Background: the battery fuses and contactors of an outdoor robot sit in a sheet-metal tub with a flat 3 mm lid. This part seals the joint.
- Tub rim: 370 × 158 mm outside, 326 × 116 mm inside. Datum is its middle.
- Eight M4 lid screws at (±58, ±71) and (±176, ±71) mm.
- Round each screw stands a metal spacer, 8 mm across and 2 mm high, on which the lid is tightened down.
- The rim is welded and not machined, so it is not perfectly flat.
- Rain, spray mist and sun. The lid is opened whenever a fuse is changed.
- Ten robots are built a year.

A welded rim needs a soft seal that follows its waves, so I use closed-cell EPDM foam. It takes up no water through its cut edges, stands sunlight and springs back after the lid has been off.

The sheet is 3 mm thick. The spacers stop the lid at 2 mm, so the foam is squeezed by a third at the screws, however hard they are tightened. Between them, up to 142 mm apart, the squeeze varies with the rim's waves and with the lid, which the foam bows up a little: where the gap is 0.3 mm wider, 0.7 mm of squeeze is left, just under a quarter.

The frame covers the whole rim, 22 mm wide at the ends and 21 mm along the sides. Its eight holes are 8 mm, to fit round the spacers. Inside each hole 9 mm of unbroken foam remain, so water that creeps in along a screw still meets a closed seal.

It is cut in one piece by laser, without corner joints that could leak and without a die, which ten a year would not repay.

The model, in FreeCAD:

```python
"""Power box gasket. Closed-cell EPDM; eight spacers in its holes set the squeeze."""

import FreeCAD as App
import Part
from FreeCAD import Vector


def square(across, along, x=0, y=0):
    return [(x + i * across / 2, y + j * along / 2) for i in (-1, 1) for j in (-1, 1)]


BOX_T = 2
GASKET_T = 3
GASKET_SPACER_D = 8
POWER_BOX = (330, 120, 59)
POWER_RIM = (370, 158)
POWER_SCREWS = square(116, 142) + square(352, 142)


def prism(x, y, length, radius):
    box = Part.makeBox(x, y, length, Vector(-x / 2, -y / 2, 0))
    corners = [e for e in box.Edges if abs(e.CenterOfMass.z - length / 2) < 1e-6]
    return box.makeFillet(radius, corners)


def box_frame(outside, box, thick, holes, screws):
    frame = prism(outside[0], outside[1], thick, 3)
    opening = prism(box[0] - 2 * BOX_T, box[1] - 2 * BOX_T, thick, BOX_T)
    rods = [Part.makeCylinder(holes / 2, thick, Vector(x, y, 0)) for x, y in screws]
    return frame.cut([opening] + rods)


gasket = box_frame(POWER_RIM, POWER_BOX, GASKET_T, GASKET_SPACER_D, POWER_SCREWS)

result = gasket
Part.show(result)
```
